- Joins a gripper to a robot's tool flange, and holds the gripper's face 27 mm in front of it.
- Datum: the flange's face and axis.
- Flange: 40 mm across, with a 20 H7 recess 4 mm deep, four M5 threads, 7 mm deep, on a 31.5 mm circle at 45°, and a 5 mm pin standing out 4 mm at (0, 15.75).
- The gripper comes with a round plate on its back, 37.5 mm across and 4 mm thick, which has four slots in line with the M5 threads. Two M3 countersunk screws at (±14.6, 0) hold the plate to this part.
- Out of the plate's back stand two M3 screw heads at (0, ±16), 3 mm high, and two 3 mm dowels at (4, ±9), 5.2 mm long.
- Load: 2 kg, its centre 100 mm from the flange and 50 mm off its axis.
- 1,000 a year.

Both neighbours are round and centred, so I turn the spacer from 6061, then mill and drill it. The load's moment is only 2 × 9.81 × √(0.1² + 0.05²) = 2.2 N m.

A 19.98 mm spigot, 3 mm long, centres it in the flange's recess, and a milled slot, 5 mm wide and 6 mm long, takes the pin. The slot points at the axis, so the pin sets only the angle. The spigot has only 0.02 to 0.04 mm of play in the recess, so with a round hole a small error in the pin's distance from the axis would make the two bind. Outside the slot 1.25 mm of wall remains. At the front a pocket 37.8 mm across receives the gripper's plate. The rim ends 0.2 mm below the plate's face, so the gripper seats on its plate and not on the rim.

The M5 screws must go in from the front. Four windows, 9.5 mm wide and open to the side, start 9.5 mm above the flange. An M5 x 16 screw then has 6.5 mm of thread in the flange, and its 8.5 mm head passes freely.

In the pocket's floor, 6.2 mm holes take the two screw heads. A knurled M3 head can be 5.68 mm across, which leaves 0.26 mm all round for any error in the place of the gripper's threads; 5.8 mm holes would leave only 0.06 mm. They are milled from the front and cut 0.2 mm into the pocket's wall, so 0.9 mm of rim remains outside them. One dowel has a round hole and the other a slot pointing at it, so they locate without binding. Both dowels lie off centre, so the gripper fits one way round only.

The model, in CadQuery:

```python
"""Gripper spacer."""

import math
import cadquery as cq


def polar(radius, angle, centre=(0, 0)):
    return centre[0] + radius * math.cos(math.radians(angle)), centre[1] + radius * math.sin(math.radians(angle))


def ring(diameter, count, first=0, centre=(0, 0)):
    """The centres of a bolt circle."""
    return [polar(diameter / 2, first + 360 * k / count, centre) for k in range(count)]


FLANGE_D = 40
SPACER_H = 27
HAND_TURN = 90  # degrees from +X round to the flange's pin
DRILL_POINT = 0.182


def level(z):
    """The horizontal workplane at that height."""
    return cq.Workplane("XY", origin=(0, 0, z))


def stepped_holes(points, z, d, depth, core, core_depth):
    """Tools for tapped or reamed holes, with the drill's narrower core and point below."""
    profile = [
        (0, 0),
        (d / 2, 0),
        (d / 2, -depth),
        (core / 2, -depth),
        (core / 2, -core_depth),
        (0, -core_depth - DRILL_POINT * core),
    ]
    tool = cq.Workplane("XZ").polyline(profile).close().revolve(360, (0, 0, 0), (0, 1, 0)).val()
    return level(z).pushPoints(points).eachpoint(lambda loc: tool.moved(loc), True)


TOOL_CIRCLE_D = 31.5  # ISO 9409-1-31.5-4-M5
TOOL_CIRCLE = ring(TOOL_CIRCLE_D, 4, 45)
SPACER_SEAT, SPACER_WINDOW, SPACER_RIM = 9.5, 9.5, SPACER_H - 0.2
MOUNT_D, MOUNT_T, MOUNT_SCREWS, GRIPPER_SCREWS, GRIPPER_PINS = 37.5, 4, ring(29.2, 2), ring(32, 2, 90), [(4, 9), (4, -9)]  # the gripper's plate, sunk in the spacer
MOUNT_Z, SPACER_PIN_DEPTH = SPACER_H - MOUNT_T, 5.5
FLANGE_PIN = polar(TOOL_CIRCLE_D / 2, HAND_TURN)
SPACER = [(0, -3), (9.5, -3), (9.99, -2.5), (9.99, 0), (FLANGE_D / 2, 0), (FLANGE_D / 2, SPACER_RIM), (0, SPACER_RIM)]

spacer = cq.Workplane("XZ").polyline(SPACER).close().revolve(360, (0, 0, 0), (0, 1, 0))

# windows over the flange's screws, open to the outside
spacer = (
    spacer.copyWorkplane(level(SPACER_SEAT))
    .polarArray(1.25 * TOOL_CIRCLE_D / 2, 45, 360, 4)
    .slot2D(TOOL_CIRCLE_D / 4 + SPACER_WINDOW, SPACER_WINDOW)
    .cutBlind(SPACER_H - SPACER_SEAT)
)

# A dowel that only clocks a piece goes into a slot, 1 mm longer than wide, which points at the dowel or pilot that locates it.
spacer = (
    spacer.copyWorkplane(level(MOUNT_Z))
    .pushPoints(GRIPPER_PINS[1:])
    .slot2D(3 + 1, 3, 90)
    .cutBlind(-SPACER_PIN_DEPTH)
)
# the spigot centres the spacer, so the flange's pin only clocks it
spacer = (
    spacer.copyWorkplane(level(0))
    .pushPoints([FLANGE_PIN])
    .slot2D(5 + 1, 5, HAND_TURN)
    .cutBlind(5)
)

# the gripper's pocket, and the flange's screws
spacer = spacer.copyWorkplane(level(SPACER_RIM)).hole(MOUNT_D + 0.3, SPACER_RIM - MOUNT_Z)
spacer = spacer.copyWorkplane(level(SPACER_SEAT)).pushPoints(TOOL_CIRCLE).hole(5.5)

# M3 threads and the reamed dowel hole
spacer = spacer.cut(stepped_holes(MOUNT_SCREWS, MOUNT_Z, 3, 7.5, 2.5, 8.5))
spacer = spacer.cut(stepped_holes(GRIPPER_PINS[:1], MOUNT_Z, 3, SPACER_PIN_DEPTH, 2.8, SPACER_PIN_DEPTH + 0.6))

# milled from the rim down, as they cut into the pocket's wall
spacer = (
    spacer.copyWorkplane(level(SPACER_RIM))
    .pushPoints(GRIPPER_SCREWS)
    .hole(6.2, SPACER_RIM - MOUNT_Z + 3.5)
)

result = spacer
```
